A drone's wing has a fixed centre and two plug-in outer panels. This part closes each end of the centre and locates the panel. Twenty a year, one design for both ends. Datum: underside at the trailing edge; x forward, z up, in mm.

- Fits inside a 0.5 mm skin, 240 chord and 32 high outside, flat below.
- Carbon sleeve, 22 diameter, passes through at x 170, z 16; permanent joint.
- The panel's 6 mm steel pin slides in at x 100, z 14. An M3 set screw from below locks its groove, 10 inboard of the end face.
- An 11.8 mm round connector, 20 long, is glued in at x 142, z 16.
- The panel twists the joint with 2.2 N m at 25 m/s; the sleeve carries the bending.

The rib must hold the sleeve, pin and connector in exact relation and still weigh little. Powder-printed PA12 gives thin walls with local collars, and no tool is needed for twenty a year.

It is 20 mm wide, which covers the connector's length and places the lock screw on the middle plane. That symmetry lets one part serve both wing ends. A 1 mm rim backs the skin, and a 1.4 mm web across the middle joins it to the collars.

The sleeve collar is 25 mm outside with a 22.2 mm bore for adhesive. Pin and sleeve are 70 mm apart, so 2.2 N m puts only 31 N on the pin. Its 10 mm collar has a 6.3 mm bore to slide freely. An 8 mm boss below it, bored 4 mm, takes a heat-set M3 insert for the set screw. There is also a 16 mm hole through the web near the leading edge.

The connector's collar runs over the full 20 mm, 15 mm outside with a 12 mm bore. Gripped by the 1.4 mm web alone, the connector could be glued in up to 5.7° askew, which would put its face 1 mm off the plug; the collar holds it within 0.6°, or 0.1 mm at the face. The plug in the panel's root rib is gripped only by such a web, so the same collar is asked of that rib's designer.

CAD program (CadQuery, mm):

```python
"""Centre end rib."""

import math
import cadquery as cq

BOND = 0.1  # glue line
WING_SECTION = [(197, 160, 13), (1, 7, 115), (1, 26, 30), (1, 100, 20), (1, 320, 14)]
WING_SKIN = 0.5
RIB_WALL = 1.0
RIB_W = 20
SPAR_AT = (170, 16)
SLEEVE_D = 22
PIN_AT = (100, 14)
PIN_D = 6
WING_WIRE_AT, WING_WIRE_D = (142, 16), 12


def rad(angle):
    return math.radians(angle)


def polar(at, r, angle):
    return at[0] + r * math.cos(rad(angle)), at[1] + r * math.sin(rad(angle))


def section(steps, inset, aft):
    """An aerofoil's outline, inset from its outside and cut square at aft."""
    outline = cq.Workplane("XZ").moveTo(aft, inset)
    at, heading = (0, inset), 0
    for flat, radius, angle in steps:
        end = polar(at, flat, heading)
        centre = polar(end, radius - inset, heading + 90)
        middle = polar(centre, radius - inset, heading - 90 + angle / 2)
        after = polar(centre, radius - inset, heading - 90 + angle)
        outline = outline.lineTo(*end).threePointArc(middle, after)
        at, heading = after, heading + angle
    return outline.lineTo(aft, at[1] + (aft - at[0]) * math.tan(rad(heading))).close()


WING_INSIDE = WING_SKIN + BOND


def across(d, at):
    """A round that runs along the span."""
    return cq.Workplane("XZ").moveTo(*at).circle(d / 2).extrude(RIB_W / 2, both=True)


def rib(aft, web, tube):
    """A rim that takes the skin, with a web across it and a collar round the spar."""
    outside = section(WING_SECTION, WING_INSIDE, aft)
    inside = section(WING_SECTION, WING_INSIDE + RIB_WALL, max(aft + RIB_WALL, 16))
    return (
        outside.extrude(RIB_W / 2, both=True)
        .cut(inside.extrude(RIB_W / 2, both=True))
        .union(section(WING_SECTION, WING_INSIDE, aft).extrude(web / 2, both=True))
        .union(across(tube + 3, SPAR_AT))
        .cut(across(tube + 2 * BOND, SPAR_AT))
        .cut(across(WING_WIRE_D, WING_WIRE_AT))
        .cut(across(16, (203, 15)))
    )


x, z = PIN_AT
end = (
    rib(4, 1.4, SLEEVE_D)
    .union(across(PIN_D + 4, PIN_AT))
    .union(across(WING_WIRE_D + 3, WING_WIRE_AT))  # holds the connector square
    .union(cq.Workplane("XY", origin=(x, 0, WING_INSIDE)).circle(4).extrude(z - 2))
    .cut(across(PIN_D + 0.3, PIN_AT))
    .cut(across(WING_WIRE_D, WING_WIRE_AT))
    .cut(cq.Workplane("XY", origin=(x, 0, 0)).circle(2).extrude(z))
)

result = end
```
